A syringe-type pump needs a rigid link between its motor and the valve block under its glass cylinder. The piston's thrust, 42 N, pulls the two apart along the axis.

Zero is the block's top rim; z is up, -y the front. The rim has four notches at 90°, 6 mm wide and 1.5 mm deep. A union ring, bored 27.8 mm, pulls down on a shoulder at z = 2, in a 32 mm recess. The glass, 24 mm outside, runs from -4.5 to 37.5; a rubber ring on top, 20 x 2 mm, should be squeezed to 1.55 mm. A 14 mm hub on the piston rises to z = 43.

The motor is 25 mm square with a 15 x 1.5 mm pilot. Two M2 screws at (8, 8) and (-8, -8) reach 4 mm past its face. Housing bosses, 7.1 mm across, pass front to rear at x = ±14.8, z = 42.5.

Users must see the glass from the front between z = 12 and 36. The room over the piston must breathe. 1,500 a year.

Stretch in this part shifts the dose, so it is aluminium 6061-T6: turned as one sleeve, then milled and anodised.

The sleeve is 27.5 mm outside and 24.4 mm inside. From z = 9.5 to 38 its whole front half is cut away in one straight pass, which shows the glass. The half that stays is loaded off centre: 42 N x 8.3 mm = 349 N·mm, which with the pull gives about 3.5 MPa. It stretches by roughly 0.0015 mm on the axis, or 0.5 µL under a 20 mm piston.

The end wall starts at 39.05, which squeezes the rubber ring to 1.55 mm. It is 8 mm thick, enough for M2 threads 5 mm deep, and its 14.4 mm hole clears the hub. A shallow seat centres the motor's pilot.

Below, a 30 mm flange takes the union ring, and four lugs 5.85 mm wide stop the drive turning. Round notches clear the housing's bosses, and a 2.5 mm hole in front lets the piston breathe.

CAD program (FreeCAD, mm):

```python
"""Frame. Here z = 0 lies 47.5 mm below the block's top rim, the brief's zero."""

import FreeCAD as App
import Part
from FreeCAD import Vector

BLOCK_TOP = 47.5
FLOOR = 43
SOCKET_D = 24.4
KEYWAY_W, KEYWAY_H = 6, 1.5  # four notches in the rim take the frame's lugs
GLASS_L = 42
PAD_SET = 1.55
CEILING = FLOOR + GLASS_L + PAD_SET
FRAME_D, FRAME_FLANGE, FRAME_TOP, FRAME_HOLE = 27.5, (30, 2), CEILING + 8, 14.4
LUG_W, LUG_H = KEYWAY_W - 0.15, KEYWAY_H - 0.1
FRAME_OPEN, NOTCH_R = (57, 85.5), 3.6  # between these heights only the half behind the glass stands
BREATHER_D, BREATHER_Z = 2.5, CEILING + 3.5  # vents the room over the piston
MOTOR_HOLE = 8
MOTOR_PILOT = (15, 1.5)
MOTOR_SCREWS = [(MOTOR_HOLE, MOTOR_HOLE), (-MOTOR_HOLE, -MOTOR_HOLE)]
HOUSING_Z = 53
SHELL_SCREWS = [(side * x, z) for x, z in ((14.8, 37), (16.2, 86)) for side in (-1, 1)]


def peg(d, start, end, x=0, y=0):
    """A pin along z, d across."""
    return Part.makeCylinder(d / 2, end - start, Vector(x, y, start))


def spun(outline, bore=0.0):
    """An outline of (r, z) turned about z, round a plain bore."""
    points = [(bore / 2, outline[0][1]), *outline, (bore / 2, outline[-1][1])]
    points.append(points[0])
    profile = Part.Face(Part.makePolygon([Vector(r, 0, z) for r, z in points]))
    return profile.revolve(Vector(0, 0, 0), Vector(0, 0, 1), 360)


FRAME = [(FRAME_FLANGE[0] / 2, BLOCK_TOP - LUG_H), (FRAME_FLANGE[0] / 2, BLOCK_TOP + FRAME_FLANGE[1]), (FRAME_D / 2, BLOCK_TOP + FRAME_FLANGE[1]),
         (FRAME_D / 2, FRAME_TOP - 0.4), (FRAME_D / 2 - 0.4, FRAME_TOP)]
PILOT_SEAT, MOTOR_TAP, MOTOR_DRILL = (MOTOR_PILOT[0] + 0.05, MOTOR_PILOT[1] + 0.3), 5, 6.2
NOTCHES = [(x, HOUSING_Z + z) for x, z in SHELL_SCREWS[:2]]

low, high = FRAME_OPEN
frame = spun(FRAME, FRAME_HOLE)
frame = frame.cut(peg(SOCKET_D, FLOOR, CEILING))
frame = frame.cut(peg(PILOT_SEAT[0], FRAME_TOP - PILOT_SEAT[1], FRAME_TOP))

# leaves four lugs
for x in (LUG_W / 2, -LUG_W / 2 - FRAME_D):
    for y in (LUG_W / 2, -LUG_W / 2 - FRAME_D):
        frame = frame.cut(Part.makeBox(FRAME_D, FRAME_D, LUG_H, Vector(x, y, BLOCK_TOP - LUG_H)))

frame = frame.cut(Part.makeBox(2 * FRAME_D, FRAME_D, high - low, Vector(-FRAME_D, -FRAME_D, low)))

# the shells' screw bosses lie in these
for x, z in NOTCHES:
    frame = frame.cut(Part.makeCylinder(NOTCH_R, 2 * FRAME_D, Vector(x, -FRAME_D, z), Vector(0, 1, 0)))

frame = frame.cut(Part.makeCylinder(BREATHER_D / 2, FRAME_D, Vector(0, -FRAME_D, BREATHER_Z), Vector(0, 1, 0)))

for x, y in MOTOR_SCREWS:
    frame = frame.cut(peg(2, FRAME_TOP - MOTOR_TAP, FRAME_TOP, x, y))
    frame = frame.cut(peg(1.6, FRAME_TOP - MOTOR_DRILL, FRAME_TOP, x, y))

result = frame.removeSplitter()
Part.show(result)
```
